Upper housing of a toy robot vacuum, 100,000 a year. Datum: the floor under the body's centre, front toward -y.
- Base: 210 mm across, joint at z 10, spigot of 102.9 mm radius up to z 12.5, broken on each side by a 9.2 mm gap for the bumper's slot, through (±103, 0) and slanting 28 degrees rearward as it runs out. Its 2.6 x 8 mm screws rise through towers ending at z 36, at 88 mm radius and 9, 60, 120, 171, 247 and 293 degrees.
- Bin, lifted out upward: 96 mm wide from y -16 to 24.5, down to z 17; 46 mm wide on to y 79, down to z 36.
- Lid: 129 mm wide, y -18 to an 88 mm rear arc, z 48.5 to 50. Tongues 12 mm wide at x ±32 reach 3.5 mm forward below z 48.35; hooks at (±33, 70) catch at z 38.
- Button: 23 x 11.2 mm oval at y -39.5, stopped upward at z 44.6.
- Charging mouth: 4 mm, at 307.5 degrees, z 11.3. The socket behind it, 92.1 to 101.1 mm from the centre and with its top at z 14.1, has to be kept down in the base's pocket.
- Fan seal under the bin: 38 mm across, at y 58.
- With the bin out, no finger reaches the electrics.

The shell has to look whole, guide three loose parts and wall off the electrics. One ABS moulding does all of it, and 100,000 a year carries the tool.

Walls are 1.5 mm and the outside leans 3 degrees, so it leaves the cavity freely. The bin's bay is part of the shell: 1.2 mm walls, 0.5 mm clear of the bin, down to z 7.8 at the trough and with a floor under the tail, open only round the fan's seal. A flare at its mouth leads the bin in, and a round scoop on each side lets fingers grip it.

The lid's tongues need an undercut beneath the deck. Windows there let cavity and core meet, so no slide is needed. The hook sockets are 10 mm long for 6 mm hooks, which swing as the lid tilts. The button runs with 0.3 mm a side in a guide 3.6 mm deep, above a 0.8 mm flare. Six posts take the screws. A groove near the rim and two slanted side slots draw a bumper.

CAD program (CadQuery, mm):

```python
"""Shell."""

import cadquery as cq
from math import cos, radians, sin, tan

WALL = 1.5
DRAFT = 1
BODY_R, BOTTOM, SEAM, TOP = 105, 6, 10, 50
FLOOR, CEILING = BOTTOM + WALL, TOP - WALL
WALL_DRAFT, RIM_Z, RIM_R, DECK_R, GROOVE_Z = 3, 49, 97, 94, 46.5
SPIGOT_R = 101.6
SLOT_X, SLOT_W, SLOT_DEPTH, SLOT_SLANT, SLOT_DRAFT = 103, 6.2, 2.5, 28, 0.6  # the splits of the false bumper
RIM_NOTCH_W, RIM_NOTCH_Z, DECK_NOTCH_W, DECK_NOTCH_Y = 44, 47.3, 34, 82
PORT_ANGLE, PORT_Z, PORT_D = -52.5, 11.3, 4  # the charging port
LID_W, LID_FRONT, LID_R, LID_CORNERS, LID_GAP = 129, -18, 88, (12, 14), 0.4
TONGUE_X = 32
TONGUE_W = 12
TONGUE_Z = (47, 48.35)
HOOK_X = 33
HOOK_Y = 70
HOOK_Z = 38
SOCKET_L = 10
BUTTON_Y = -39.5
BUTTON_L = 23
BUTTON_W = 11.2
DISH_L, DISH_W, DISH_DEPTH, BUTTON_SEAT = 29, 17, 1, 44.6
CASE_R, CASE_ANGLES, TOWER_Z = 88, (-67, 9, 60, 120, 171, 247), 36
BIN_W, BIN_FRONT, BIN_STEP, BIN_BACK, BIN_CORNER, TAIL_W, TAIL_CORNER = 96, -16, 24.5, 79, 4, 46, 14  # a deep trough, and a shallow tail over the fan
BIN_SHELF = 36
BAY_WALL, BAY_PLAY, BAY_FOOT, BAY_SHELF, FLARE, SCOOP_R = 1.2, 0.5, FLOOR + 0.3, BIN_SHELF - 0.3, 1.2, 17  # the shell's bay for the bin
SEAL_D = (30, 38)
FAN_Y = 58
JACK_SIZE = (9, 6, 5.6)


def lean(height, angle=DRAFT):
    return abs(height) * tan(radians(angle))


def polar(r, angle):
    return r * cos(radians(angle)), r * sin(radians(angle))


def section(points):
    """A polygon; a third number rounds that corner."""
    corners = [p[:2] for p in points]
    sketch = cq.Sketch().polygon([*corners, corners[0]])
    for p in points:
        if len(p) > 2:
            sketch = sketch.reset().vertices(cq.selectors.NearestToPointSelector((p[0], p[1], 0))).fillet(p[2])
    return sketch


def turned(points, at=(0, 0)):
    """Revolves a section of (radius, z) about the upright axis through at."""
    return cq.Workplane("XZ", origin=(*at, 0)).placeSketch(section(points)).revolve(360, (0, 0, 0), (0, 1, 0))


def cone(d, wide, narrow, at=(0, 0), draft=DRAFT):
    """A round boss or room, d across at the height wide, drafted toward the height narrow."""
    return turned([(0, wide), (d / 2, wide), (d / 2 - lean(wide - narrow, draft), narrow), (0, narrow)], at)


def drafted(outline, wide, narrow, draft=DRAFT):
    """Lofts a plan from the height wide to the height narrow, where its draft has made it smaller."""
    start = outline(0).moved(cq.Location((0, 0, wide)))
    end = outline(-lean(wide - narrow, draft)).moved(cq.Location((0, 0, narrow)))
    return cq.Workplane().placeSketch(start, end).loft(ruled=True)


def plan(length, width, corner=0, at=(0, 0), angle=0):
    """A rectangular plan, as a function that sketches it grown by some margin."""
    def outline(margin=0):
        sketch = cq.Sketch().rect(length + 2 * margin, width + 2 * margin, angle)
        if corner:
            sketch = sketch.vertices().fillet(corner + margin)
        return sketch.moved(cq.Location((*at, 0)))
    return outline


def oval(length, width, at=(0, 0)):
    def outline(margin=0):
        return cq.Sketch().slot(length - width, width + 2 * margin).moved(cq.Location((*at, 0)))
    return outline


def wall_r(z):
    return BODY_R - (z - SEAM) * tan(radians(WALL_DRAFT))


def lid_plan(grow=0):
    def outline(margin=0):
        g = grow + margin
        return (
            cq.Sketch()
            .circle(LID_R + g)
            .push([(0, LID_FRONT - g + LID_R)])
            .rect(LID_W + 2 * g, 2 * LID_R, mode="i")
            .reset().vertices("<Y").fillet(LID_CORNERS[0] + g)
            .reset().vertices(">Y").fillet(LID_CORNERS[1] + g)
        )
    return outline


def trough_plan(grow=0):
    return plan(BIN_W + 2 * grow, BIN_STEP - BIN_FRONT + 2 * grow, BIN_CORNER + grow, (0, (BIN_FRONT + BIN_STEP) / 2))


def tail_plan(grow=0):
    return plan(TAIL_W + 2 * grow, BIN_BACK + 2 * grow, TAIL_CORNER + grow, (0, BIN_BACK / 2))


def slot_plan(side, width):
    return plan(26, width, at=(side * SLOT_X, 0), angle=side * SLOT_SLANT)


def side_slots(grow=0):
    """The two slanted splits, across the rim and down the wall."""
    right, left = [drafted(slot_plan(side, SLOT_W + 2 * grow), TOP + 1, SEAM - 2, SLOT_DRAFT) for side in (1, -1)]
    inset, floor = SLOT_DEPTH + grow, GROOVE_Z - grow
    core = turned([(0, 0), (wall_r(0) - inset, 0), (wall_r(floor) - inset, floor), (DECK_R + 1, floor), (DECK_R + 1, TOP + 2), (0, TOP + 2)])
    return right.union(left).cut(core)


def rim_notch(grow=0):
    half, z = RIM_NOTCH_W / 2 + grow, RIM_NOTCH_Z - grow
    return (
        cq.Workplane("XZ")
        .polyline([(3 - half, z), (half - 3, z), (half + 1, z + 3), (-half - 1, z + 3)])
        .close()
        .extrude(-(BODY_R + 2))
        .cut(cq.Workplane().cylinder(3 * TOP, DECK_R + 1))
    )


def port_notch():
    """The charging port's arch in the shell's lower edge."""
    plane = cq.Plane(origin=(*polar(SPIGOT_R, PORT_ANGLE), PORT_Z), xDir=(*polar(1, PORT_ANGLE + 90), 0), normal=(*polar(1, PORT_ANGLE), 0))
    r = PORT_D / 2
    return (
        cq.Workplane(plane)
        .moveTo(-r, SEAM - PORT_Z)
        .lineTo(r, SEAM - PORT_Z)
        .lineTo(r, 0)
        .threePointArc((0, r), (-r, 0))
        .close()
        .extrude(5)
    )


def bin_bay(grow, top, deep, shallow, draft=0.6):
    """The bay's outline: the trough down to deep; the tail, with a finger scoop on each side, down to shallow."""
    bay = drafted(trough_plan(BAY_PLAY + grow), top, deep, draft)
    bay = bay.union(drafted(tail_plan(BAY_PLAY + grow), top, shallow, draft))
    for side in (1, -1):
        bay = bay.union(cone(2 * (SCOOP_R + grow), top, shallow, (side * TAIL_W / 2, BIN_STEP + 12), draft))
    return bay


def hook_socket(side, grow=0):
    """Longer than its hook, which swings in it as the lid tilts."""
    return plan(2.9 + 2 * grow, SOCKET_L + 2 * grow, 0.3 + grow, (side * (HOOK_X - 1.1), HOOK_Y))


def tongue_window(side):
    z = TONGUE_Z[0] - 0.5
    return cq.Workplane(origin=(side * TONGUE_X, LID_FRONT, z)).rect(TONGUE_W + 2, 6).extrude(CEILING - z)


under = GROOVE_Z - WALL
room = (
    turned([(0, SEAM - 1), (wall_r(SEAM - 1) - WALL, SEAM - 1), (wall_r(RIM_Z - WALL) - WALL, RIM_Z - WALL), (RIM_R + WALL + 0.1, RIM_Z - WALL + 0.2),
            (RIM_R + WALL - 0.1, under), (DECK_R - WALL + 0.1, under), (DECK_R - WALL - 0.1, CEILING), (0, CEILING)])
    .cut(side_slots(WALL))
    .cut(rim_notch(WALL))
    .cut(drafted(lid_plan(LID_GAP + WALL), TOP, CEILING - WALL, 2))
    .cut(drafted(plan(DECK_NOTCH_W + 2 * WALL, 14, at=(0, DECK_NOTCH_Y - WALL + 7)), TOP, under, 2))
    .cut(drafted(oval(DISH_L, DISH_W, (0, BUTTON_Y)), TOP, CEILING - WALL, 3))
    .cut(drafted(oval(BUTTON_L + 3.6, BUTTON_W + 3.6, (0, BUTTON_Y)), CEILING - WALL, BUTTON_SEAT))
)
for angle in CASE_ANGLES:
    room = room.cut(cone(5.5, CEILING, TOWER_Z, polar(CASE_R, angle), 0.6))
for side in (1, -1):
    room = room.cut(drafted(hook_socket(side, 1.35), CEILING - 1, HOOK_Z))
# a pin keeps the charging socket down in its pocket
room = room.cut(cone(3, under + 0.5, PORT_Z + JACK_SIZE[2] / 2 + 0.2, polar((DECK_R + RIM_R) / 2, PORT_ANGLE), 0.6))

shell = (
    turned([(0, SEAM), (BODY_R, SEAM), (wall_r(RIM_Z), RIM_Z, 0.6), (RIM_R, RIM_Z + 0.4, 0.4), (RIM_R - 0.15, GROOVE_Z),
            (DECK_R, GROOVE_Z), (DECK_R - 0.2, TOP, 0.5), (0, TOP)])
    .cut(room)
    .cut(side_slots())
    .cut(rim_notch())
    .cut(port_notch())
)
# the lid's seat, with a finger notch at the rear
shell = shell.cut(drafted(lid_plan(LID_GAP + 0.05), TOP + 1, CEILING, 2))
shell = shell.cut(
    drafted(plan(DECK_NOTCH_W, 16, at=(0, DECK_NOTCH_Y + 8)), TOP + 1, GROOVE_Z, 2)
    .intersect(cq.Workplane().cylinder(3 * TOP, DECK_R + 1))
)
# the bin's bay reaches down to the base and has a floor over the fan, so that no finger or dirt gets to the electrics
shell = (
    shell.union(bin_bay(BAY_WALL, CEILING - 1, BAY_FOOT, BAY_SHELF - BAY_WALL))
    .cut(bin_bay(0, CEILING - FLARE, BAY_FOOT, BAY_SHELF))
    .cut(bin_bay(FLARE, CEILING, CEILING - FLARE, CEILING - FLARE, 45))
    .cut(cone(SEAL_D[1] + 2, BAY_SHELF, BAY_SHELF - BAY_WALL, (0, FAN_Y), 3))
)
# flared sockets for the lid's hooks, and windows for its tongues
for side in (1, -1):
    shell = (
        shell.cut(drafted(hook_socket(side), CEILING - FLARE, HOOK_Z, 0.6))
        .cut(drafted(hook_socket(side, FLARE), CEILING, CEILING - FLARE, 45))
        .cut(tongue_window(side))
    )
# the button's dish and guide
dish = [oval(DISH_L - inset, DISH_W - inset, (0, BUTTON_Y))().moved(cq.Location((0, 0, z))) for inset, z in ((0, TOP), (3, TOP - DISH_DEPTH))]
shell = (
    shell.cut(cq.Workplane().placeSketch(*dish).loft(ruled=True))
    .cut(drafted(oval(BUTTON_L + 0.6, BUTTON_W + 0.6, (0, BUTTON_Y)), BUTTON_SEAT + 0.8, TOP, 0.6))
    .cut(drafted(oval(BUTTON_L + 2.2, BUTTON_W + 2.2, (0, BUTTON_Y)), BUTTON_SEAT, BUTTON_SEAT + 0.8, 45))
)
for angle in CASE_ANGLES:
    at = polar(CASE_R, angle)
    end = CEILING - (1.2 if abs(at[0]) < LID_W / 2 and at[1] > 0 else -0.2)
    shell = shell.cut(turned([(0, TOWER_Z), (1.3, TOWER_Z), (1.07, TOWER_Z + 0.3), (0.95, end), (0, end)], at))

result = shell
```
